Close the wiring box on a pump's motor and carry the mains switch. Datum: front edge of the motor's pad, on its centre line; y backwards, heights from the pad, mm.
- The box runs from y 18.5 to 123. It is 55 wide at the front and 71 at the rear, and its walls lean out 1 degree. Its rim falls from 45 high at the front to 23 at the rear.
- Pillars with 2.9 mm holes, 11 deep, stand at (±17.5,29), 47 high, and (±26,110), 35 high.
- A capacitor at y 55 reaches 63 high with its terminals; its leads must turn over above them.
- The rocker switch snaps into a 2 mm wall, cut-out 28.5 x 22, and needs 26 behind it. It faces the rear.
- The carrying handle's end hangs 93 high, over y 28 to 40.
- Flame-retardant, indoors, 20,000 a year.

Flame-retardant ABS gives a good visible surface, and the box below keeps the cover off the motor itself. Walls are 2 mm, which is also what the switch's snaps need; the roof thins to 1.5 mm where it slopes down to the rear.

The lower edge follows the box's slanting rim and laps 4 mm over it, so drips run off outside. Along the top, the cover is highest over the capacitor. A hump there reaches 75.5 mm and leaves 10 mm inside for the leads to turn over, well below the handle.

The switch sits in the rear wall, in a cut-out of 28.7 x 22.2 mm formed by a slide.

The roof is much higher than the pillars. Instead of long screws, four wells of 7.8 mm bore sink to the pillars and rest on them with a 3 mm floor. A 13 mm screw then has 10 mm in the pillar, and tightening it does not bend the roof.

CAD program (FreeCAD, mm):

```python
"""Box cover. Heights are from the motor's pad, whose front edge lies at y = 66."""

import math
import FreeCAD as App
import Part
from FreeCAD import Vector

WALL = 2
BOX_RIM = [(75, 47), (200, 20.5)]
COVER_PLAN, COVER_FROM, COVER_LAP, COVER_DRAFT = [(32, 80), (38.6, 192)], 17, 4, 3
COVER_TOP, COVER_HUMP = [(75, 60), (90, 64.5), (100, 72.5), (130, 73), (170, 58.5), (200, 47)], 75.5
COVER_CHEEK = [(84, 15), (96, 52), (112, 64), (156, 54), (178, 36), (184, 15)]
COVER_SCREWS = [(-17.5, 95, 47), (17.5, 95, 47), (-26, 176, 35), (26, 176, 35)]  # x, y, top of the pillar
WELL_D = 7.8
CAPACITOR_Y = 121
SWITCH_Z = 35


def mirrored(half):
    return [*half, *[(-x, y) for x, y in reversed(half)]]


def outline(points, radius=0, inset=0):
    """A closed wire with rounded corners; inset moves a rounded convex one inwards."""
    if not radius:
        return Part.makePolygon([*points, points[0]])
    corners = []
    for before, p, after in zip([points[-1], *points[:-1]], points, [*points[1:], points[0]]):
        a, b = (before - p).normalize(), (after - p).normalize()
        half = a.getAngle(b) / 2
        inward = (a + b).normalize()
        centre = p + inward * (radius / math.sin(half))
        tangent = radius / math.tan(half)
        arc = [p + a * tangent, centre - inward * radius, p + b * tangent]
        corners.append([q + (centre - q) * (inset / radius) for q in arc])
    edges = []
    for corner, following in zip(corners, [*corners[1:], corners[0]]):
        edges.append(Part.Arc(*corner).toShape())
        edges.append(Part.LineSegment(corner[2], following[0]).toShape())
    return Part.Wire(edges)


def tapered(points, radius, z, height, draft):
    base = [Vector(x, y, z) for x, y in points]
    end = outline(base, radius, abs(height) * math.tan(math.radians(draft)))
    return Part.makeLoft([outline(base, radius), end.translated(Vector(0, 0, height))], True, True)


def across(points, radius=0):
    """A side profile (y, z), extruded over the whole width."""
    profile = outline([Vector(-50, y, z) for y, z in points], radius)
    return Part.Face(profile).extrude(Vector(100, 0, 0))


def pad(x0, x1, y0, y1, z, height, radius, draft):
    return tapered([(x0, y0), (x1, y0), (x1, y1), (x0, y1)], radius, z, height, draft)


def boss(x, y, z, d, height, draft=1.5):
    return Part.makeCone(d / 2, d / 2 - height * math.tan(math.radians(draft)), height, Vector(x, y, z))


def below_rim(drop=0):
    (y0, z0), (y1, z1) = BOX_RIM
    return across([(y0, 0), (y1, 0), (y1, z1 - drop), (y0, z0 - drop)])


def inset(plan, by):
    (w0, y0), (w1, y1) = plan
    return mirrored([(w0 - by, y0 + by), (w1 - by, y1 - by)])


def cover_body(by, lift=0):
    body = tapered(inset(COVER_PLAN, by), 6 - by, COVER_FROM, 60, COVER_DRAFT)
    top = [(y + by / 2, z + lift - by) for y, z in COVER_TOP]
    return body.common(across([*top, (top[-1][0], 0), (top[0][0], 0)], 2))


recess = tapered(inset(COVER_PLAN, 4.5), 7 - 4.5, COVER_FROM + 60, -32, 1)
cover = cover_body(0, 1).cut(recess.cut(cover_body(0)))  # leaves a raised rim round the top
hump = pad(-22, 22, CAPACITOR_Y - 12, CAPACITOR_Y + 12, COVER_HUMP - 5, 5, 3, 15)
cheeks = across(COVER_CHEEK, 2).common(cover_body(-0.6))  # a raised facet on each side
band = cover_body(-1.1).common(below_rim())  # band along the lower edge
cover = cover.multiFuse([hump, cheeks, band]).removeSplitter()
cover = cover.cut(cover_body(WALL))
cover = cover.cut(pad(-19, 19, CAPACITOR_Y - 9, CAPACITOR_Y + 9, COVER_HUMP - WALL - 5, 5, 2, 5))
cover = cover.cut(below_rim(COVER_LAP)).removeSplitter()

for x, y, top in COVER_SCREWS:  # screw wells, which stand on the box's pillars
    well = boss(x, y, top, WELL_D + 3.6, 30, -1).common(cover_body(1))
    cover = cover.fuse(well).removeSplitter()
    cover = cover.cut(boss(x, y, top + 3, WELL_D, 30, -1))
    mouth = [
        e for e in cover.Edges
        if isinstance(e.Curve, Part.Ellipse)
        and all(math.hypot(v.X - x, v.Y - y) < WELL_D / 2 + 1 for v in e.Vertexes)
    ]
    cover = cover.makeChamfer(0.5, mouth)
    cover = cover.cut(Part.makeCylinder(3.8 / 2, 3, Vector(x, y, top)))

# the switch's opening, measured along the drafted rear wall and cut level, as the slide moves
lean = math.tan(math.radians(COVER_DRAFT))
seat = Vector(0, COVER_PLAN[1][1] - (SWITCH_Z - COVER_FROM) * lean - (WALL + 1), SWITCH_Z)
side = Vector(28.7 / 2, 0, 0)
up = Vector(0, -lean, 1).normalize() * (22.2 / 2)
opening = Part.Face(outline([seat - side - up, seat + side - up, seat + side + up, seat - side + up]))
cover = cover.cut(opening.extrude(Vector(0, 2 * (WALL + 1), 0)))

result = cover
Part.show(result)
```
